The left rear corner of a field robot gets a flat coloured trim piece between wheel arch, tail and lid. Measured back and up from the rear wheel's axis, the shell offers M4 inserts at (64, 201), (64, 139), (106, 107) and (106, 206), an M5 insert at (84, 221), and a shallow hole for a 3 mm pin at (92, 229); the arch's edge has a radius of 124 mm, a seam runs 38 mm back, the tail ends at 116 and the lid's rim hangs at 243.5. It must stand sun, mud and knocks from a boot, at 50 pieces a year.

The seat is flat and so is the part, so I cut it from 6 mm ASA plate, which stands sunlight well, and paint it. No mould is needed for 50 a year.

The outline is 61 mm wide and 140 mm high. Its slanting lower edge stays 12.6 mm outside the arch. It ends 1 mm short of the tail and 5.5 mm under the lid's rim. All corners but one are rounded, and a 2.5 mm bevel runs along the whole front edge, so a boot glances off.

Four countersunk M4 screws hold it flush, close to its edges. The M5 has a round head, so it gets a flat seat, 13 mm across and 3 mm deep, which leaves 3 mm under the head. The pin's hole is 3.1 mm and goes right through, with room for adhesive.

The part in FreeCAD (millimetres):

```python
"""Rear trim left, with its back on z = 0. The origin lies 178 mm ahead of the rear wheel's axis and 100 mm below it; x runs back and y up."""

import math

import FreeCAD as App
import Part
from FreeCAD import Vector

PANEL_T = 6
PANEL_BEVEL = 2.5
REAR_TRIM = [(232, 229, 12), (232, 303, 12), (251, 338, 14), (276, 338, 14), (281, 317, 3.5), (293, 315), (293, 198, 4), (276, 198, 12)]
REAR_TRIM_SCREWS, REAR_TRIM_BOLT = [(242, 301), (242, 239), (284, 207), (284, 306)], (262, 321)
TRIM_PIN_AT = (270, 329)
TRIM_PIN = (3, 8)
CLEAR = {2: 2.2, 3: 3.4, 4: 4.5, 5: 5.5, 6: 6.6, 8: 9}


def outline(points):
    """A closed face; a point's third number rounds that corner."""
    corners = [Vector(p[0], p[1], 0) for p in points]
    bends = []
    for i, p in enumerate(points):
        corner = corners[i]
        if len(p) > 2:
            r = p[2]
            u = (corners[i - 1] - corner).normalize()
            v = (corners[(i + 1) % len(corners)] - corner).normalize()
            half = u.getAngle(v) / 2
            t = r / math.tan(half)
            middle = corner + (u + v).normalize() * (r / math.sin(half) - r)
            bends.append([corner + u * t, middle, corner + v * t])
        else:
            bends.append([corner])
    edges = []
    for i, bend in enumerate(bends):
        if len(bend) > 1:
            edges.append(Part.Arc(*bend).toShape())
        edges.append(Part.LineSegment(bend[-1], bends[(i + 1) % len(bends)][0]).toShape())
    return Part.Face(Part.Wire(edges))


def drill(piece, points, d, depth):
    for x, y in points:
        piece = piece.cut(Part.makeCylinder(d / 2, depth, Vector(x, y, PANEL_T - depth)))
    return piece


def countersink(piece, points, d, depth):
    piece = drill(piece, points, CLEAR[d], depth)
    height = 1.12 * d - CLEAR[d] / 2
    for x, y in points:
        piece = piece.cut(Part.makeCone(CLEAR[d] / 2, 1.12 * d, height, Vector(x, y, PANEL_T - height)))
    return piece


def panel(points, screws):
    """A flat trim panel with a bevelled edge, lying on its back."""
    piece = outline(points).extrude(Vector(0, 0, PANEL_T))
    top = [e for e in piece.Edges if e.CenterOfMass.z > PANEL_T - 0.01]
    piece = piece.makeChamfer(PANEL_BEVEL, top)
    return countersink(piece, screws, 4, PANEL_T)


REAR_TRIM_SEAT = (13, 3)

piece = panel(REAR_TRIM, REAR_TRIM_SCREWS)
piece = drill(piece, [REAR_TRIM_BOLT], *REAR_TRIM_SEAT)
piece = drill(piece, [REAR_TRIM_BOLT], CLEAR[5], PANEL_T)
piece = drill(piece, [TRIM_PIN_AT], TRIM_PIN[0] + 0.1, PANEL_T)

result = piece
Part.show(result)
```
